Inside a robot finger, this link ties the palm end to the middle joint so that both bend together. It joins two M2 screws, 35.8 mm apart, and runs in slots 3.8 mm wide. There is a free radius of 3 mm round each screw.

Take the line between the screws as datum, with "up" toward the finger's gripping side. With the finger straight, a spring coil 7.6 mm across has its centre 5.7 mm below the line, 5.9 mm from the first screw. With it curled, another coil, 3.9 mm across, has its centre 3.7 mm above the line, 5.8 mm from the second screw. Neither may be touched.

A blocked, fully curled finger pulls it with an estimated 205 N. The two ends must not be swapped in assembly. The yearly need is 400.

A pull of 205 N in a 3.8 mm slot calls for a straight bar, even about the line of its screws, since an offset bar would also bend. It is printed in PETG, flat and solid, so the layers run along the pull. It is 3.4 mm thick, with 0.2 mm free on each side.

The coils leave 5.7 − 3.8 = 1.9 mm below the line near the first screw and 3.7 − 1.95 = 1.75 mm above it near the second. The bar therefore narrows to 3.4 and 3.2 mm there, and is 4.8 mm high between. The least section is 3.2 × 3.4 = 10.9 mm², which gives 19 MPa.

The eyes are 5.6 mm across and drilled to 2.05 mm. They turn on screw threads, at 205 / (2 × 3.2) = 32 MPa in the worst case, so the rod is a wear part. A sunk arrow shows which end goes toward the fingertip.

CAD program (CadQuery, mm):

```python
"""Lower rod."""

import cadquery as cq

PIVOT_HOLE = 2.05  # holes of the axles and rod pins, and the rods' eyes: drilled in line after printing
ROD_T, ROD_HALF, EYE_R = 3.4, 2.4, 2.8  # coupling rods: straight, and even about their line of pull, so that it does not bend them
WAIST_END = 14  # from a rod's eye: where its waist runs out
KNUCKLE = dict(at=(0, 0), rod_out=(4.3, 5.5), rod=[(5.8, 1.7), (5.8, 1.6)])
MIDDLE = dict(at=(-35, 0.9), rod_in=(4.8, -4.8))


def rod_pins(inner, outer):
    return cq.Vector(inner["at"]) + cq.Vector(inner["rod_out"]), cq.Vector(outer["at"]) + cq.Vector(outer["rod_in"])


def rod_length(inner, outer):
    a, b = rod_pins(inner, outer)
    return (a - b).Length


inner = KNUCKLE
outer = MIDDLE

length, ((first, first_half), (last, last_half)), eye = rod_length(inner, outer), inner["rod"], EYE_R - 0.1
stations = [(0, eye), (-first, first_half), (-WAIST_END, ROD_HALF), (WAIST_END - length, ROD_HALF), (last - length, last_half), (-length, eye)]
eyes = [(0, 0), (-length, 0)]

outline = cq.Workplane("XY").moveTo(*stations[0])
for q in stations[1:]:
    outline = outline.spline([q], tangents=[(-1, 0), (-1, 0)], includeCurrent=True)
outline = outline.lineTo(-length, -eye)
for x, y in stations[-2::-1]:
    outline = outline.spline([(x, -y)], tangents=[(1, 0), (1, 0)], includeCurrent=True)
outline = outline.close()

profile = cq.Sketch().face(outline.val()).push(eyes).circle(EYE_R).clean()

result = (
    cq.Workplane("XY")
    .placeSketch(profile)
    .extrude(ROD_T / 2)
    .mirror("XY", union=True)
    .faces(">Z")
    .workplane(origin=(0, 0, 0))
    .pushPoints(eyes)
    .cskHole(PIVOT_HOLE, PIVOT_HOLE + 0.4, 90)
    .faces(">Z")
    .workplane(origin=(-length / 2, 0, 0))
    .polyline([(-1.5, -0.3), (1.5, -0.5), (1.1, 1.1)])
    .close()
    .cutBlind(-0.4)
)
```
